This corner block ties a drone's rear left arm and one landing leg into a frame of two plates. 100 a year; wet, dusty work.

Origin at the arm's hinge, x outward along its level heading, y to the left seen from the origin outward, z up:
- Plates, 2.28 mm thick: inner faces at z = -29.7 and +26.3; 6 mm locating holes in both at (-37, ±12.5).
- M4 plate screws: above at x = -35, y = 0 and ±25; below at y = 0 and -25.
- Arm flange: 28 mm inboard, drooping 1.5°; 28 mm pilot, 22 mm cable way; M5 screws at y, z = (13.8, -14.8), (-17.8, -9.8), (17.8, 9.8), (-13.8, 14.8) from the arm's axis.
- Leg: two M5 bolts from below at (-40.7, 48.8) and (-57.8, 10.4), reaching 7.7 mm past the plate.
- A sheet web on the inboard face: M4 at y = 25, z = 9.3 and -12.7; its lower edge is at -18.7.
- A rail ends at y = -31.8.
- A corner wall of 1.5 mm sheet, from plate to plate, has its nearest edge at (-28.8, 42.4).
- Loads: 216 N lift at x = 735; 413 N up from the leg.

Two loads meet here, and they need different shapes. The arm brings 216 N × 763 mm = 165 N·m to its flange, which needs the full height between the plates. The leg pushes up from further out, so it also pulls at its two bolts, which lie inboard of the arm.

So an upright wall, 62 mm wide and about 14 mm thick, carries the arm, and a foot 10 mm thick spreads inboard from its base to take the leg's threads. The foot ends 1 mm under the web and 0.3 mm from the corner wall, and its corners have 5 mm radii.

The moment reaches the plates as a pair of forces, 165 N·m / 58.3 mm = 2.8 kN. Two 5.9 mm pegs in each plate share it at 52 MPa, so the screws needn't hold by friction alone.

The outer face is milled 1.5° off upright for the droop, with a recess for the pilot and the cable way through it. The piece is milled from 6061-T6, since one block then holds all the angles between leg, arm and plates.

The part in build123d (millimetres):

```python
"""Rear left bracket."""

import math
from build123d import *

UP = (Align.CENTER, Align.CENTER, Align.MIN)
BOTH = (1, -1)
PITCH = {3: 0.5, 4: 0.7, 5: 0.8, 6: 1}
LEAD_IN = 0.4
PLATE = 2.28  # stock sheet
BELLY = 563  # underside of the bottom plate
BAY = 56  # between the plates
FLOOR = BELLY + PLATE
CEILING = FLOOR + BAY
BAY_MID = FLOOR + BAY / 2
END_ROOT = (343, 0, 597)
END_RISE = 1
SIDE_ROOT = (191, 179, 595)
SIDE_YAW = 66
SIDE_RISE = -1.5
FRONT_DIP, REAR_LIFT = 13.5, 9  # lean of the side hinges: the front arms fold under the rear ones
ARMS = ("nose", "front left", "rear left", "tail", "rear right", "front right")
QUARTER = {"nose": (-1, 0), "front left": (-1, -1), "rear left": (1, -1), "tail": (1, 0), "rear right": (1, 1), "front right": (-1, 1)}
SIDE_ARMS = tuple(arm for arm in ARMS if QUARTER[arm][1])


def tan(angle):
    return math.tan(math.radians(angle))


def heading(arm):
    """The arm's station and heading, level."""
    sx, sy = QUARTER[arm]
    x, y, z = SIDE_ROOT if sy else END_ROOT
    yaw = SIDE_YAW if sy else 0
    return Pos(sx * x, sy * y, z) * Rot(0, 0, (sy or 1) * (yaw if sx > 0 else 180 - yaw))


def rise(arm):
    return SIDE_RISE if QUARTER[arm][1] else END_RISE


def roll(arm):
    """Turn of the hinge about the arm: at 0 the latch is on top and the arm folds down."""
    sx, sy = QUARTER[arm]
    return sy * (90 + REAR_LIFT if sx > 0 else FRONT_DIP - 90)


def at(frame, *point):
    return list((frame * Pos(*point)).position)


def way(frame, *direction):
    return list((frame * Pos(*direction)).position - frame.position)


def facing(point, direction):
    """A place whose z axis points along direction."""
    return Plane(point, z_dir=direction).location


def block(x0, x1, y0, y1, z0, z1, mode=Mode.ADD):
    with Locations((min(x0, x1), min(y0, y1), min(z0, z1))):
        Box(abs(x1 - x0), abs(y1 - y0), abs(z1 - z0), align=Align.MIN, mode=mode)


def post(d, places, z0, z1, mode=Mode.ADD):
    """Upright round bosses at places (x, y)."""
    with Locations(*((x, y, min(z0, z1)) for x, y in places)):
        Cylinder(d / 2, abs(z1 - z0), align=UP, mode=mode)


def rod(d, start, direction, length, mode=Mode.ADD):
    with Locations(facing(start, direction)):
        Cylinder(d / 2, length, align=UP, mode=mode)


def bore(d, start, direction, length):
    rod(d, start, direction, length, Mode.SUBTRACT)


def lead_in(d, mouth, direction):
    """The chamfer at a bore's mouth."""
    with Locations(facing(mouth, direction)):
        Cone(d / 2 + LEAD_IN, d / 2, LEAD_IN, align=UP, mode=Mode.SUBTRACT)


def spigot(d, start, direction, length):
    """A round boss whose end is chamfered to lead it in."""
    rod(d, start, direction, length - LEAD_IN)
    with Locations(facing(start, direction) * Pos(0, 0, length - LEAD_IN)):
        Cone(d / 2, d / 2 - LEAD_IN, LEAD_IN, align=UP)


def tapped(size, start, direction, depth):
    """A blind tapped hole: the thread at its major diameter, the tap drill three pitches deeper, and the drill's point."""
    core, deep = size - PITCH[size], depth + 3 * PITCH[size]
    bore(size, start, direction, depth)
    bore(core, start, direction, deep)
    with Locations(facing(start, direction) * Pos(0, 0, deep)):
        Cone(core / 2, 0, core / 2 / tan(70), align=UP, mode=Mode.SUBTRACT)


def prism(plane, outline, start, end, radius=0):
    """An outline on a plane, drawn out from start to end along the plane's normal. A third number rounds that corner."""
    with BuildPart() as part:
        with BuildSketch(plane.offset(start)) as sketch:
            Polygon(*(p[:2] for p in outline), align=None)
            for p in outline:
                if r := (p[2] if len(p) > 2 else radius):
                    fillet(sketch.vertices().sort_by_distance((*p[:2], 0))[0], r)
        extrude(amount=end - start, dir=plane.z_dir)
    return part.part


BRACKET_DEEP, BRACKET_HALF, BRACKET_SCREW, BRACKET_FOOT = 14, 31, 25, 10
PEG_FIT = 5.9
PEG_H = 2.1
PEG_BACK = 9
WEB_SCREW = 11
STOP_THREAD = 10
ROOT_BACK = -28
ROOT_BOLTS = [(y * 12.5, z * 16) for y in BOTH for z in BOTH]
PILOT_D = 28
PILOT_H = 2
ROOT_WAY = 22
LEG_TOP = (198, 184, 546)
SADDLE_Y = 122
SADDLE_BOLT = 21


def mirrored(points):
    return [(x, side * y) for x, y in points for side in BOTH]


def in_plan(frame, points):
    return [tuple(at(frame, x, y, 0)[:2]) for x, y in points]


BRACKET_SCREWS = [(ROOT_BACK - BRACKET_DEEP / 2, k * BRACKET_SCREW) for k in (1, 0, -1)]
BRACKET_PEGS = mirrored([(ROOT_BACK - PEG_BACK, BRACKET_SCREW / 2)])
SADDLE_BOLTS = [(LEG_TOP[0] + side * SADDLE_BOLT, SADDLE_Y) for side in BOTH]
BRACKET_THREAD = 8


def bracket_face(arm):
    """The face that carries the arm's root, in the bracket's own coordinates."""
    return Rot(0, -rise(arm), 0) * Rot(roll(arm) if QUARTER[arm][1] else 0, 0, 0) * Pos(ROOT_BACK, 0, 0)


def bracket_holes(arm):
    """Top screws, bottom screws and leg bolts, in the bracket's own plan."""
    sx, sy = QUARTER[arm]
    bolts = in_plan(heading(arm).inverse(), [(sx * x, sy * y) for x, y in SADDLE_BOLTS]) if sy else []
    low = [p for p in BRACKET_SCREWS if not 190 < abs(in_plan(heading(arm), [p])[0][0]) < 230]
    return BRACKET_SCREWS, low, bolts


def low_thread(arm):
    """Size and depth of the bottom screws' threads. At nose and tail these screws also carry the fold stop."""
    return (4, BRACKET_THREAD) if arm in SIDE_ARMS else (5, STOP_THREAD)


def web_screws(arm):
    """Where the shear webs are screwed to the bracket's back, in its own coordinates."""
    sx, sy = QUARTER[arm]
    middle = BAY_MID - heading(arm).position.Z
    return [(ROOT_BACK - BRACKET_DEEP, side * BRACKET_SCREW, middle + row * WEB_SCREW) for side in ((-sx * sy,) if sy else BOTH) for row in BOTH]


arm = "rear left"

sx, sy = QUARTER[arm]
low, high = (z - heading(arm).position.Z for z in (FLOOR, CEILING))
back, face = ROOT_BACK - BRACKET_DEEP, bracket_face(arm)
top_screws, low_screws, bolts = bracket_holes(arm)
low_size, low_depth = low_thread(arm)
with BuildPart() as bracket:
    block(back, ROOT_BACK + 1, -BRACKET_HALF, BRACKET_HALF, low, high)
    if sy:
        out = -sx * sy
        toe = in_plan(heading(arm).inverse(), [(sx * x, sy * y) for x, y in ((227, 129), (227, 113), (170, 113))])
        add(prism(Plane.XY, [(ROOT_BACK + 1, out * BRACKET_HALF), *((*p, 5) for p in toe), (back, -out * BRACKET_HALF)], low, low + BRACKET_FOOT))
        post(5, bolts, low, low + BRACKET_FOOT, Mode.SUBTRACT)
    split(bisect_by=Plane(face.position, z_dir=way(face, 1, 0, 0)), keep=Keep.BOTTOM)
    inward = way(face, -1, 0, 0)
    bore(PILOT_D + 0.05, at(face, 0, 0, 0), inward, PILOT_H + 0.5)
    lead_in(PILOT_D + 0.05, at(face, 0, 0, 0), inward)
    bore(ROOT_WAY, at(face, 0, 0, 0), inward, BRACKET_DEEP + 1)
    for y, z in ROOT_BOLTS:
        bore(5, at(face, 0, y, z), inward, BRACKET_DEEP + 0.6)
    for x, y in top_screws:
        tapped(4, (x, y, high), (0, 0, -1), BRACKET_THREAD)
    for x, y in low_screws:
        tapped(low_size, (x, y, low), (0, 0, 1), low_depth)
    for seat in web_screws(arm):
        tapped(4, seat, (1, 0, 0), BRACKET_THREAD)
    for x, y in BRACKET_PEGS:
        spigot(PEG_FIT, (x, y, high), (0, 0, 1), PEG_H)
        spigot(PEG_FIT, (x, y, low), (0, 0, -1), PEG_H)

result = bracket.part
```
